On a cross pin in a robot's elbow, a push link must stay in line with the actuator that drives it. A flange on the pin stops it on one side. On the other side it could wander, and that gap is yours to fill.

The pin is 9.96 mm in diameter. Measured from the link's outer face, with the link in line and 0.25 mm off the flange, the next part, a flat aluminium cheek, stands at 6.15 mm. Leave the link about 0.25 mm of play on your side too. The link is aluminium, 5 mm thick, with an eye of 9 mm radius around the pin, and rocks against your piece at every bend of the elbow. A steel-backed plain bearing, 12 mm outside, is pressed into the eye, flush with the link's face. Only small side forces arise. There's no greasing after assembly. It slips on before the cheek is pressed home. 40 a year.

The link rubs on this piece dry, so I make it of acetal, which slides on the link's aluminium and the bearing's steel edge without grease and doesn't mark them.

It is a plain ring. Its length is the gap less the play: 6.15 - 0.25 = 5.9 mm. The bore of 10.1 mm slips over the pin with 0.14 mm to spare, so it goes on by hand and may turn with the link or stay with the pin; either is fine. Outside it measures 14 mm. That leaves a wall of about 2 mm, enough of a face to guide the link under small side forces.

No fastening is needed, since link and cheek hold it captive. It is drilled and faced from rod in one chucking.

The part in FreeCAD (millimetres):

```python
"""Link collar. It keeps the elbow's link in line with its slider."""

import FreeCAD as App
import Part
from FreeCAD import Vector

PIVOT = {8: dict(flange=(15, 1))}  # 8 only rocks, under high load: ISO 3547 flanged bushes
BUSH_GAP = PIVOT[8]["flange"][1] + 0.1  # between a cheek and what turns in it: the bush's flange and the end play
LARGE = dict(room=43, slider=(28, 14, 28))
LINK_T = 5
ARM_IN_W = 52
ARM_T = 4
LUG_PIN = 10
ELBOW_X = (LARGE["room"] - ARM_IN_W) / 2 + LARGE["slider"][1] + 0.25 + LINK_T / 2
ELBOW_HALF = ARM_IN_W / 2 - BUSH_GAP
AXLE_L = 2 * (ELBOW_HALF - ARM_T)

length = AXLE_L / 2 - ELBOW_X - LINK_T / 2 - 0.25
collar = Part.makeCylinder(LUG_PIN / 2 + 2, length)
hole = Part.makeCylinder(LUG_PIN / 2 + 0.05, length + 2, Vector(0, 0, -1))

result = collar.cut(hole)
Part.show(result)
```
